The palm rests on this cap when somebody presses and swings the lift lever of a laboratory evaporator, with up to 50 N in any direction. It closes a round plastic cup that stands on the lever's flat steel end, 3 mm thick: from that steel face, the cup's floor is 2.5 mm up and its rim 15 mm up, with 60 mm outside and 55 mm inside diameter at the rim, and lever and floor share two holes 14 mm either side of the centre, in line with the swing. The grip is wiped with ethanol, should show no screws to the hand, and is needed 3,000 times a year.

A smooth, closed top without screws suggests a moulded cap held from below. PC-ABS is tough enough for a handle; the top is 2.5 mm thick. Its resistance to repeated ethanol wiping is to be tested.

Two bosses reach down 27 mm to the cup's floor. Tapping screws of 3.5 x 16 mm come up through lever and floor and hold 10.5 mm deep in them, so the same two screws clamp the cup to the lever. If the hand pushes 50 N in line with the screws at the top, 32 mm above the steel, one screw takes 50 x 32 / 28 = 57 N. Across that line the cap can only rock on the bosses' feet, which lie 29.5 mm below the top and reach 3.5 mm from their centres, so each screw takes up to 50 x 29.5 / (2 x 3.5) = 211 N. Over about 7 mm of full thread that is 211 / (3.14 x 3.5 x 7) = 2.7 MPa of shear, which PC-ABS bears easily.

A thin collar drops 2 mm into the cup with about 0.15 mm of play and centres the cap. The outer edge stops 1.5 mm above the cup's rim. That gap lets the bosses seat first and hides small differences between the two mouldings. The top edge is rounded by 4 mm for the palm.

The model, in CadQuery:

```python
"""Grip cap; z = 0 is the cup's rim, 15 mm above the lever's steel face."""

from math import radians, tan
import cadquery as cq


def slope(length, angle):
    return length * tan(radians(angle))


LEVER_T = 3
GRIP_R = 235
GRIP_D = 60
GRIP_Z = 11
GRIP_SEAM = 29
GRIP_TOP = 46
GRIP_FLOOR = GRIP_Z + LEVER_T
GRIP_SCREWS = [(-14, -GRIP_R), (14, -GRIP_R)]
SKIN = 2.5


def posts(points, d, z0, z1, taper):
    """Round bosses of diameter d at z0, narrowing by their draft toward z1."""
    h = abs(z1 - z0)
    way = cq.Vector(0, 0, 1 if z1 > z0 else -1)
    post = cq.Solid.makeCone(d / 2, d / 2 - slope(h, taper), h, cq.Vector(0, 0, z0), way)
    return cq.Workplane("XY").pushPoints(points).eachpoint(post, True)


r, h, floor = GRIP_D / 2, GRIP_TOP - GRIP_SEAM, GRIP_FLOOR + SKIN - GRIP_SEAM
bosses = [(x, 0) for x, _ in GRIP_SCREWS]

cap = (
    cq.Workplane("XZ")
    .polyline([
        (0, h), (r - 0.3, h), (r, 1.5), (r - 2.6, 1.5),
        (r - 2.7, -2), (r - 4, -2), (r - 4.2, h - SKIN), (0, h - SKIN),
    ])
    .close()
    .revolve(360, (0, 0), (0, 1))
)
cap = cap.edges(cq.selectors.RadiusNthSelector(0)).fillet(1.5)
cap = cap.faces(">Z").edges().fillet(4)

cap = cap.union(posts(bosses, 7.5, h - SKIN, floor, 0.6))
cap = cap.cut(posts(bosses, 2.9, floor, h - SKIN, 0.5))

result = cap
```
